- A small drone measures its height with a sonar can that looks out through its bottom cover. This part closes the gap round the can against dust and grass, without a hard contact between can and cover.
- Can: aluminium, 10.0 mm across, hanging 7.2 mm from a circuit board.
- Cover: a 10.6 mm hole on the same axis. Inside, its floor is a trough of 33.1 mm radius running fore and aft, 4.9 mm below the board at the lowest line.
- A camera body begins 6.6 mm behind the can's axis.
- The part goes on the can before the cover is fitted, and must stay there by itself.
- No load but vibration and landing shocks; outdoor use.
- 300,000 a year.

The floor round the hole is curved, so a flat hard ring would touch it only at the sides. Silicone follows the curve, and it stays soft in cold and sun.

The bore is 9.7 mm on a 10 mm can. That 3% stretch holds the ring in place without glue. The outside is 12.2 mm, which covers the 10.6 mm hole by 0.8 mm all round and stays clear of the camera.

It is 2.5 mm high and sits with its lower face level with the trough's lowest line. There it would just touch fore and aft, without any squeeze, and a small error in height would leave a slit for dust. Nothing backs the ring on the can either: at the sides the rising floor pushes it up by nearly 0.6 mm. So it must first be pressed on 0.4 mm lower, with its lower face 5.3 mm below the board. The cover then pushes it home, and its grip on the can keeps it against the floor. Whether it touches all round must be checked on the first samples. The upper outer edge is rounded by 0.5 mm.

It is pressed in a shut mould that parts at the lower face. A plain ring with no undercut comes straight off the core.

CAD program (FreeCAD, mm):

```python
"""Sonar collar. Z is the can's axis and points up to the board; z = 0 is the ring's lower face, 4.9 mm below the board once the cover is on."""

import FreeCAD as App
import Part
from FreeCAD import Vector

COLLAR_D = 12.2
COLLAR_BORE = 9.7
COLLAR_H = 2.5


def make_sonar_collar():
    collar = Part.makeCone(COLLAR_D / 2, COLLAR_D / 2 - 0.1, COLLAR_H)
    collar = collar.cut(Part.makeCylinder(COLLAR_BORE / 2, COLLAR_H, Vector(0, 0, 0)))
    top_rim = [
        e for e in collar.Edges
        if isinstance(e.Curve, Part.Circle)
        and abs(e.Curve.Center.z - COLLAR_H) < 1e-4
        and abs(e.Curve.Radius - (COLLAR_D / 2 - 0.1)) < 1e-4
    ]
    return collar.makeFillet(0.5, top_rim)


result = make_sonar_collar()
Part.show(result)
```
